- Housing on each side of a robot's head, for a lit circuit board with a microphone. Light must reach a lens at the outer end.
- Needed: 120 a year.
- Datum: the plane of the cup's rim, Ø84, which lies 0.3 outside the flat seat on the head; heights outward, mm.
- Board: Ø50 x 1.6, its underside at height 5, on two Ø7 bosses of the head. Two M3 screws come from inside the head, 36 apart, through the board, and must clamp it.
- Lens: Ø66 flange with a spigot Ø54.7 x 2.5, bonded on the outer end.
- The head may not grow wider than 30 a side here, lens included; the lens adds 4.5.
- Load: a passing hand or sleeve. No screw may show.

No screw may show, so the two that hold the board also hold the cup. Two 8 mm lugs hang inside it, starting at height 6.6, right on the board's outer face. Each has a bonded M3 insert, and tightening the screws draws the cup down and clamps the board at once. The rim stays 0.3 mm clear of the seat, so that the screws' pull goes into the board. Ribs 5 mm wide tie the lugs to the wall.

A plain two-part mould could form the cup if the ribs ran up to fill the small undercuts over their outer ends, but 120 a year are too few to pay for it, so the cup is printed in resin and painted.

It is 24 mm high, 28.5 with the lens, and so stands out 28.8 from the seat. Outside it narrows from 84 mm at the seat to 62 at the tip, where the lens's 66 mm flange covers the edge. Inside it is open to the head and tapers from 74 mm to a 55 mm mouth, which leaves the 50 mm board free and its light a clear way out. The mouth's last 4 mm are straight, for the lens's spigot with 0.15 mm of bond.

CAD program (CadQuery, mm):

```python
"""Ear cup. Open below. Two screws from inside the helmet draw its lugs down on the ear's board."""

import cadquery as cq

INSERT_L, INSERT_PLAY = {3: 6, 4: 8}, 0.1  # knurled brass inserts, bonded in
BOARD_T = 1.6
EAR_D = 84
EAR_TIP_D = 62
EAR_L = 24
EAR_BOSS_D = 8
EAR_MOUTH = 55
EAR_BOARD_Z = 5
EAR_SCREWS = 36


def insert_hole(d, play=INSERT_PLAY):
    """For an insert, down from the origin."""
    return cq.Workplane("XY").circle((d + 1 + play) / 2).extrude(-(INSERT_L[d] + 2))


seat, lug_h = EAR_BOARD_Z + BOARD_T, INSERT_L[3] + 4
cup = (
    cq.Workplane("XZ")
    .moveTo(EAR_TIP_D / 2, EAR_L)
    .radiusArc((EAR_D / 2, 0), 60)
    .lineTo(EAR_D / 2 - 5, 0)
    .lineTo(EAR_MOUTH / 2, EAR_L - 4)
    .lineTo(EAR_MOUTH / 2, EAR_L)
    .close()
    .revolve(360, (0, 0, 0), (0, 1, 0))
)
rib = (
    cq.Workplane("XY", origin=(0, 0, 2))
    .box((EAR_D - EAR_SCREWS) / 2 - 8, 5, lug_h - 2, centered=(False, True, False))
)
lug = (
    cq.Workplane("XY")
    .circle(EAR_BOSS_D / 2)
    .extrude(lug_h)
    .union(rib)
    .cut(insert_hole(3).rotate((0, 0, 0), (1, 0, 0), 180))
    .translate((EAR_SCREWS / 2, 0, seat))
)

result = cup.union(lug).union(lug.rotate((0, 0, 0), (0, 0, 1), 180))
```
